- Job: stands in each inside corner of a record player's wooden base and carries one corner of the deck. Four per product, 200,000 a year.
- Datum: the inside corner, at floor level. x runs along the front or back wall, y along the side wall.
- Glued to both walls, which meet at 90°.
- The deck's underside is 57.5 mm above the floor.
- A 2.9 x 19 mm screw comes down through the 6 mm deck at x = 7.5, y = 13.5.
- A speaker's frame begins at x = 16, and a circuit board at y = 23.5.
- Load: at worst the whole player's 25 N hangs on four deck screws, about 6 N each.
- Dry rooms. One piece should fit all four corners.

This is a block that takes glue on two sides and a screw in its end, so planed pine strip, sawn to length and drilled, is enough.

The section is 15 x 22 mm. That leaves 1 mm to the speaker and 1.5 mm to the circuit board, and gives a broad glue face on each wall. The length of 57.5 mm sets the deck's height, so the saw's stop matters more than the section.

The screw reaches 13 mm into the post. The pilot is 2 mm across and 16 deep, so the tip never bottoms. It enters end grain, which holds less well than side grain, but the load is only about 6 N.

The pilot lies in the middle of the 15 mm width and 2.5 mm off the middle of the 22 mm. Turned half round, the same post therefore fits the opposite wall, and left and right need no difference.

The part in FreeCAD (millimetres):

```python
"""Corner post.

The origin is the middle of the foot, not the inside corner.
The front or back wall is at y = +11, so the brief's y runs toward -y here.
"""

import FreeCAD as App
import Part
from FreeCAD import Vector

LENGTH, WIDTH, WALL, PANEL, SKIN = 351, 253, 9, 4, 0.5
BASE_H = 67
IN_L, IN_W = LENGTH - 2 * WALL, WIDTH - 2 * WALL
DECK_T, DECK_SCREW_X, DECK_SCREW_Y = 6, 159, 104
POST_X, POST_Y, POST_H, POST_PILOT = IN_L - 2 * DECK_SCREW_X, 22, BASE_H + SKIN - PANEL - DECK_T, 16
POST_SCREW = (0, DECK_SCREW_Y - (IN_W - POST_Y) / 2)
PILOT = 2

post = Part.makeBox(POST_X, POST_Y, POST_H, Vector(-POST_X / 2, -POST_Y / 2, 0))
pilot = Part.makeCylinder(PILOT / 2, POST_PILOT + 1, Vector(*POST_SCREW, POST_H - POST_PILOT))
post = post.cut(pilot)

result = post
Part.show(result)
```
